- Lid of a tower that holds a 50 mL tube between hidden magnets; guides the tube in and closes the magnets' room.
- Datum: tube axis at the tower's rim, y rearward.
- Tower rim: 51.8 x 34.3 mm outside, 48.2 x 30.7 mm inside, centred at y 4.75; window 27 mm wide in front.
- Tube: 29.3 to 30 mm across, standard hole 30.4 mm. It must not tip out forward. Caps up to 35 mm across end 5 mm above the rim.
- Liner round the tube: 15.7 mm outer radius, open in front, ends 0.2 mm below the rim.
- Steel yoke: x ±22.5, back at y 18.5, top 2 mm below the rim; needs centring.
- Magnets: x 16 to 20 on both sides, tops 2.5 mm below the rim.
- A hand puts 20 N on it, in any direction.
- Wiped with ethanol. 2,000 a year.

The liner and the yoke both end just under this lid, so its underside has to locate them. A spigot 5 mm deep and about 1.25 mm thick fits between the tower's walls and the yoke. It takes sideways and rearward push into the walls, while forward and upward pull rest on the bond. It overlaps the yoke by 3 mm, with 0.3 mm of play, to centre it. A lip 1.5 mm deep surrounds the liner's top for bonding and stays 1 mm above the magnets.

The plate is 2 mm thick, which leaves 3 mm under the largest cap, and overhangs the rim by 1 mm. The seat is 30.4 mm across with a rounded 0.7 mm lead-in. Its mouth is 26 mm wide, so a 29.3 mm tube cannot pass forward.

It is injection-moulded ABS, parted at the underside. Rim, seat, spigot and lip are all drafted away from that plane, so the mould pulls straight.

The model, in FreeCAD:

```python
"""Top plate."""

import math

import FreeCAD as App
import Part
from FreeCAD import Vector

SEAM_BREAK = 0.3
RIB = 1.25
BASE_DRAFT = 1
LIP_H = 1.5
TOWER_W, TOWER_D, TOWER_H, TOWER_R = 50, 32.5, 104, 2  # at the underside; it widens upward with the draft
FRONT = 11.5
MID_Y = TOWER_D / 2 - FRONT
SKIN = 1.8
DRAFT = 0.5
GLUE = 0.05
SLOPE = math.tan(math.radians(DRAFT))
TOP_T, TOP_R, OVERHANG, MOUTH_W, LEAD_IN = 2, 2, 1, 26, 0.7
SPIGOT_H = 5
BORE_D = 30.4  # tube 50 hole
LINER_T = 0.5
MAGNET_T = 4
STEEL_T = 2.5
STEEL_PLAY = 0.3
YOKE_FRONT = 8.5
POLE_X = BORE_D / 2 + LINER_T + STEEL_PLAY
YOKE_X, YOKE_Y = POLE_X + MAGNET_T, POLE_X


def rounded_rectangle(w, d, r, y, z):
    """A level rectangle with round corners, centred on (0, y, z)."""
    cx, cy = w / 2 - r, d / 2 - r
    centres = ((cx, y + cy), (-cx, y + cy), (-cx, y - cy), (cx, y - cy))
    arcs = [
        Part.makeCircle(r, Vector(px, py, z), Vector(0, 0, 1), 90 * i, 90 * (i + 1))
        for i, (px, py) in enumerate(centres)
    ]
    edges = []
    for arc, following in zip(arcs, arcs[1:] + arcs[:1]):
        edges += [arc, Part.makeLine(arc.Vertexes[-1].Point, following.Vertexes[0].Point)]
    return Part.Wire(edges)


def drafted_block(w, d, r, y, z0, z1, slope):
    """A rounded block, w by d at z0, that narrows (or with a negative slope widens) toward z1."""
    inset = abs(z1 - z0) * slope
    return Part.makeLoft([
        rounded_rectangle(w, d, r, y, z0),
        rounded_rectangle(w - 2 * inset, d - 2 * inset, r - inset, y, z1),
    ], True, True)


def lip_outline(inset, z):
    """A U-shaped band round the liner that opens to the front, with its sides set in by inset."""
    inner = BORE_D / 2 + LINER_T + GLUE + inset
    outer = BORE_D / 2 + LINER_T + GLUE + RIB - inset
    front = -YOKE_FRONT + inset
    return Part.Wire([
        Part.Arc(Vector(outer, 0, z), Vector(0, outer, z), Vector(-outer, 0, z)).toShape(),
        Part.makeLine(Vector(-outer, 0, z), Vector(-outer, front, z)),
        Part.makeLine(Vector(-outer, front, z), Vector(-inner, front, z)),
        Part.makeLine(Vector(-inner, front, z), Vector(-inner, 0, z)),
        Part.Arc(Vector(-inner, 0, z), Vector(0, inner, z), Vector(inner, 0, z)).toShape(),
        Part.makeLine(Vector(inner, 0, z), Vector(inner, front, z)),
        Part.makeLine(Vector(inner, front, z), Vector(outer, front, z)),
        Part.makeLine(Vector(outer, front, z), Vector(outer, 0, z)),
    ])


def break_bottom(shape, z):
    """Chamfer the edges round the shape's lower end, at height z."""
    return shape.makeChamfer(SEAM_BREAK, [e for e in shape.Edges if e.CenterOfMass.z < z + 0.01])


grow = 2 * (TOWER_H * SLOPE + OVERHANG)
plate = drafted_block(TOWER_W + grow, TOWER_D + grow, TOP_R, MID_Y, 0, TOP_T, math.tan(math.radians(BASE_DRAFT)))
bore = Part.makeCone(BORE_D / 2, BORE_D / 2 + TOP_T * SLOPE, TOP_T)
top_x, bottom_x = MOUTH_W / 2, MOUTH_W / 2 - TOP_T * SLOPE
mouth = Part.Face(Part.makePolygon([
    Vector(-bottom_x, 0, 0),
    Vector(bottom_x, 0, 0),
    Vector(top_x, 0, TOP_T),
    Vector(-top_x, 0, TOP_T),
    Vector(-bottom_x, 0, 0),
])).extrude(Vector(0, -2 * FRONT, 0))
plate = plate.cut([bore, mouth]).removeSplitter()

# The upright edges on both sides of the mouth
mouth_edges = [
    e for e in plate.Edges
    if 0.1 < e.CenterOfMass.z < TOP_T - 0.1 and e.CenterOfMass.y < -1 and abs(e.CenterOfMass.x) < MOUTH_W / 2 + 1
]
plate = plate.makeFillet(1, mouth_edges)
plate = plate.makeFillet(LEAD_IN, [e for e in plate.Edges if e.CenterOfMass.z > TOP_T - 0.01])

# A spigot that goes between the tower's walls and the yoke, and a lip round the liner
inset = SKIN + GLUE - TOWER_H * SLOPE
spigot = drafted_block(
    TOWER_W - 2 * inset, TOWER_D - 2 * inset, max(TOWER_R - inset, 1.5), MID_Y, 0, -SPIGOT_H, SLOPE
)
yoke_w, yoke_d = (2 * (inside + STEEL_T + STEEL_PLAY) for inside in (YOKE_X, YOKE_Y))
yoke_room = drafted_block(yoke_w, yoke_d, 1, 0, 0, -SPIGOT_H, -SLOPE)
spigot_front = -(FRONT - SKIN)
front_room = Part.Face(Part.makePolygon([
    Vector(-TOWER_W / 2, spigot_front, 0),
    Vector(-TOWER_W / 2, spigot_front + SPIGOT_H * SLOPE, -SPIGOT_H),
    Vector(-TOWER_W / 2, -TOWER_D, -SPIGOT_H),
    Vector(-TOWER_W / 2, -TOWER_D, 0),
    Vector(-TOWER_W / 2, spigot_front, 0),
])).extrude(Vector(TOWER_W, 0, 0))
spigot = break_bottom(spigot.cut([yoke_room, front_room]).removeSplitter(), -SPIGOT_H)

lip = Part.makeLoft([lip_outline(0, 0), lip_outline(LIP_H * SLOPE, -LIP_H)], True, True)
lip = break_bottom(lip, -LIP_H)

result = plate.fuse([spigot, lip]).removeSplitter()
Part.show(result)
```
